- Carries a hobby servo on two standoffs at a robot's shoulder; one design for left and right.
- Datum: the shaft's axis, on the output face of the servo's mounting tabs; x along the case.
- Servo: case 39.8 x 19.8 mm, centred at x = 10, rising 6 mm above the tabs. A 13 mm boss round the shaft rises 9 mm. Tab holes of 4.5 mm, 48 x 10 mm apart. A rib 1.2 mm wide runs along each tab, 51 mm over both.
- A 9 mm horn hub turns on the shaft from 9.5 mm up; its 22 mm disc starts at 15.5 mm. Two screw heads turn with it under the disc, 8 mm from the shaft.
- Standoffs: tapped 6-32, at (24, 0) and at (16, 8) or (16, -8) by hand. Their ends may stand 11 to 13 mm above the datum.
- All screws have heads 5.7 mm wide and 3.5 mm high.
- The tab screws are 6-32 too. Their nuts, 7.9 mm across flats, lie under the tabs beside the case, which keeps them from turning.
- Torque: 0.59 N m at stall. Two a year.

The standoffs stand over the servo's own case, so the plate has to bridge its nose. A hat section does that: two brims on the tabs and a raised web. It is laser-cut and folded from 1.5 mm 5052 aluminium.

The height follows from the stack under the web. The case rises 6 mm and the standoffs' screw heads take 3.5. With 0.5 mm of air and 1.5 mm of sheet that makes 11.5 mm. The boss, at 9 mm, is clear as well. Above the web, the screw heads under the horn's disc come down to 15.5 - 3.5 = 12 mm and pass with 0.5 mm of air, so the web can't go up to the 13 mm that the standoffs allow.

The opening between the walls is 40.4 mm for the 39.8 mm case. Slots 52 x 2 mm through the bends let the ribs in, and an 11 mm hole passes the horn's hub. Three holes in the web serve both hands.

The tab screws sit so close to the walls that their heads would touch. Their holes are therefore 0.2 mm farther out than the servo's, and a 6 mm cutter clears wall and bend above each brim after folding. The holes reach 0.85 mm into the bends and would be pulled out of round if they were laser-cut, so they are drilled after the cutter, in the same set-up.

The model, in OpenSCAD:

```openscad
// Servo plate.

$fn = 96;

PITCH = 16;
SMALL_HOLE = 3.7;
RING = PITCH / 2;  // the standoffs stand on a grid of this step
THIN_SHEET = 1.5;
CORNER = 2;
SERVO_MIDDLE = 10;
SERVO_LENGTH = 39.8;
RIB_SPAN = 51;
SERVO_HOLES = [for (x = [-24, 24], y = [-5, 5]) [SERVO_MIDDLE + x, y]];
SERVO_GAP = 0.3;
SERVO_OPENING = SERVO_LENGTH + 2 * SERVO_GAP;
RIB_SLOT = [RIB_SPAN + 1, 2];
SERVO_PLATE_HEIGHT = 11.5;
SERVO_PLATE_WIDTH = 28;
SERVO_PLATE_HOLE = 11;
SERVO_MOUNT_LENGTH = 58;
SERVO_PLATE_POSTS = [[3 * RING, 0], [PITCH, RING], [PITCH, -RING]];
// the tab screws stand outward in the servo's holes, but near enough for the case to hold their nuts;
// spot faces free their heads from the walls
SERVO_PLATE_SPREAD = 0.2;
SPOT_FACE = 6;
SERVO_PLATE_SCREWS = [for (p = SERVO_HOLES) [p.x + sign(p.x - SERVO_MIDDLE) * SERVO_PLATE_SPREAD, p.y]];
eps = 0.01;

function arc(centre, r, start, end) =
    [for (i = [0 : $fn / 4])
        let (a = start + (end - start) * i / ($fn / 4))
        centre + r * [cos(a), sin(a)]];

// Section of the bent sheet, symmetric about the servo's middle.
module folded() {
    bend = 1.5 * THIN_SHEET;  // radius of the sheet's middle line
    inside = bend - THIN_SHEET / 2;
    outside = bend + THIN_SHEET / 2;
    wall = SERVO_OPENING / 2 + THIN_SHEET / 2;
    end = SERVO_MOUNT_LENGTH / 2;
    web_bend = [wall - bend, outside];
    tab_bend = [wall + bend, SERVO_PLATE_HEIGHT - outside];

    half = concat(
        arc(web_bend, outside, -90, 0),
        arc(tab_bend, inside, 180, 90),
        [[end, SERVO_PLATE_HEIGHT - THIN_SHEET], [end, SERVO_PLATE_HEIGHT]],
        arc(tab_bend, outside, 90, 180),
        arc(web_bend, inside, 0, -90)
    );
    polygon(concat(half, [for (i = [len(half) - 1 : -1 : 0]) [-half[i].x, half[i].y]]));
}

// Hat section over the servo's nose; the shaft passes at the origin.
//
// The origin is on the web's outer face, 11.5 mm above the servo's tabs, and z points down to them.
module servo_plate_blank() {
    translate([SERVO_MIDDLE, 0, 0])
        difference() {
            intersection() {
                rotate([90, 0, 0])
                    linear_extrude(SERVO_PLATE_WIDTH, center = true)
                        folded();
                translate([0, 0, -eps])
                    linear_extrude(SERVO_PLATE_HEIGHT + 2 * eps)
                        offset(r = CORNER)
                            square([SERVO_MOUNT_LENGTH - 2 * CORNER, SERVO_PLATE_WIDTH - 2 * CORNER], center = true);
            }
            // slots for the servo's ribs, through the bends
            translate([-RIB_SLOT.x / 2, -RIB_SLOT.y / 2, SERVO_PLATE_HEIGHT - 3 * THIN_SHEET])
                cube([RIB_SLOT.x, RIB_SLOT.y, 3 * THIN_SHEET + eps]);
        }
}

difference() {
    servo_plate_blank();

    for (p = concat(SERVO_PLATE_SCREWS, SERVO_PLATE_POSTS))
        translate([p.x, p.y, -eps])
            cylinder(d = SMALL_HOLE, h = SERVO_PLATE_HEIGHT + 2 * eps);

    translate([0, 0, -eps])
        cylinder(d = SERVO_PLATE_HOLE, h = SERVO_PLATE_HEIGHT + 2 * eps);

    for (p = SERVO_PLATE_SCREWS)
        translate(p)
            cylinder(d = SPOT_FACE, h = SERVO_PLATE_HEIGHT - THIN_SHEET);
}
```
